Five lamps on the front of our transfer switch show the path the power takes, and they need a printed legend round them. Design the label it's printed on; we need 3,000 a year.

From the middle of the unit and its underside, the lamps are at (-14.5, 27), (5.5, 27), (-14.5, 12), (5.5, 12) and (25.5, 19.5). Each is a 3 mm LED in a 3.6 hole, and its tip stands 0.2 in front of the painted steel. The front is flat from z = 2.4 upward, where the bottom bend ends. The opening for a removable module begins at x = 68.1 and must stay free. The legend has to be readable from a standing position, and fingers will wipe across it for years in a server room.

Polycarbonate film takes the wiping and the print. At 0.25 thick it ends just above the LED tips, so nothing sticks out to catch a finger, and the lamps shine through holes rather than through film.

The piece is 135 × 41, from x = -69.5 to 65.5 and z = 2.5 to 43.5. That keeps it on the flat just above the bottom bend and 2.6 clear of the module's opening, so taking the module out can't lift its edge. The five holes are 4.0, which is 0.2 larger all round than those in the steel. A label stuck on slightly out of place still doesn't cover a hole's edge.

It is self-adhesive and cut on a steel-rule die, which is cheap at this quantity. The corners have a 1 mm radius, since sharp ones peel first.

CAD program (FreeCAD, mm):

```python
"""Overlay. The origin is the middle of its back, with x to the right, y up and z out of the front.
OVERLAY_AT is that point's place from the middle of the unit and its underside."""

import FreeCAD as App
import Part
from FreeCAD import Vector

LAMP_X, LAMP_Z, LAMP_DX, LAMP_DZ = 5.5, 19.5, 20, 7.5
LAMPS = [(-LAMP_DX, LAMP_DZ), (0, LAMP_DZ), (-LAMP_DX, -LAMP_DZ), (0, -LAMP_DZ), (LAMP_DX, 0)]
OVERLAY, OVERLAY_AT = (135, 41, 0.25), (-2, 23)


def shifted(points, by):
    return [(x + by[0], y + by[1]) for x, y in points]


size = OVERLAY[:2]
t = OVERLAY[2]
holes = shifted(LAMPS, (LAMP_X - OVERLAY_AT[0], LAMP_Z - OVERLAY_AT[1]))
d = 4
corner = 1

flat = Part.makeBox(*size, t, Vector(-size[0] / 2, -size[1] / 2, 0))
flat = flat.makeFillet(corner, [e for e in flat.Edges if e.BoundBox.ZLength > t / 2])
lamps = [Part.makeCylinder(d / 2, t, Vector(x, y, 0)) for x, y in holes]

result = flat.cut(lamps)
Part.show(result)
```
